Equipment rails in a steel enclosure must stand off its thin back panel. This piece holds one end of a rail; 100,000 are needed a year. All positions are from the rail's screw.

- The rail's rear face is 11.5 mm in front of the back panel. An M5 x 8 screw comes through 1 mm of rail.
- The panel is 0.76 mm steel and dishes easily. It is riveted to the side wall 46 outboard; the wall's flange starts 39 outboard and is in front of the panel.
- The panel has two pegs, 4 mm across and 0.4 high, 17 above and below the screw.
- Some of these pieces hold a channel instead of a rail. Its flanges are 20.6 apart inside and reach 6.8 behind the seat. Two 5.2 mm collars, 12.5 to left and right of the screw, project 1.3 behind the seat.
- Worst load: a 50 N push toward the wall, directly over the screw.

The push has to reach the riveted edge before it dishes the panel. I make a hat section 55 mm long that runs 36 outboard of the screw, 3 short of the wall's flange, and 19 inboard. It is 11.5 high and 44 wide over its feet, which are spot-welded to the panel.

The crown is 19 wide, so the channel's flanges pass over it with 0.8 mm each side. Two 6 mm holes let the channel's collars through. The screw goes 7 mm past the seat and stays 4.5 clear of the panel.

At 100,000 a year it is stamped from DC01 strip in a progressive die, which also draws and taps the M5 collar. The sheet is 1.21 mm, and with 1.3 of collar the thread is 2.5 mm long, three turns. Holes of 4.1 in the feet drop over the pegs and set the position for welding. Mirrored ends use the same piece, turned round.

The part in build123d (millimetres):

```python
"""Rail support. Its screw at the origin, the box's side toward +x."""

from build123d import *

DEPTH = 120
T = 0.76
PAD_H = 2.5
BACK_Y = DEPTH - PAD_H - T
COVER_Y = 52
RAIL_H = 7.5
RAIL_Y = COVER_Y + T + 45 + RAIL_H  # DIN 43880: the devices' shoulders stand 44 before the lips
SLOT_PITCH = 25
RAIL_SCREW_D = 5
SUPPORT_IN = 19
SUPPORT_OUT = 36
SUPPORT_W, SUPPORT_TOP, SUPPORT_T = 44, 19, 1.21
SUPPORT_H = BACK_Y - RAIL_Y
PILOT_D = 6  # a hole each side of the screw, which also clears a collar of the channel
PEG_HOLE = 4.1
PEG_PITCH = 34
COLLAR_H = 1.3  # past the sheet, round the tapped hole
ABOVE = (Align.CENTER, Align.CENTER, Align.MIN)


def hat(width, trough, height, t):
    """Middle line of a top hat that lies on its crown, from its outside sizes."""
    half = [((trough - t) / 2, t / 2), ((trough - t) / 2, height - t / 2), (width / 2, height - t / 2)]
    return [(-x, z) for x, z in reversed(half)] + half


SUPPORT_LINE = hat(SUPPORT_W, SUPPORT_TOP, SUPPORT_H, SUPPORT_T)


def sheet_section(line, t=T):
    """The section of a bent sheet about its middle line."""
    with BuildSketch() as section:
        with BuildLine():
            FilletPolyline(*line, radius=1.5 * t)
        trace(line_width=t)
    return section.sketch


with BuildPart() as support:
    with BuildSketch(Plane.YZ.offset(-SUPPORT_IN)):
        add(sheet_section(SUPPORT_LINE, SUPPORT_T))
    extrude(amount=SUPPORT_IN + SUPPORT_OUT)
    Cylinder((RAIL_SCREW_D + SUPPORT_T) / 2, SUPPORT_T + COLLAR_H, align=ABOVE)
    Hole(RAIL_SCREW_D / 2)
    with GridLocations(SLOT_PITCH, 0, 2, 1):
        Hole(PILOT_D / 2)
    with GridLocations(0, PEG_PITCH, 1, 2):
        Hole(PEG_HOLE / 2)

result = support.part
```
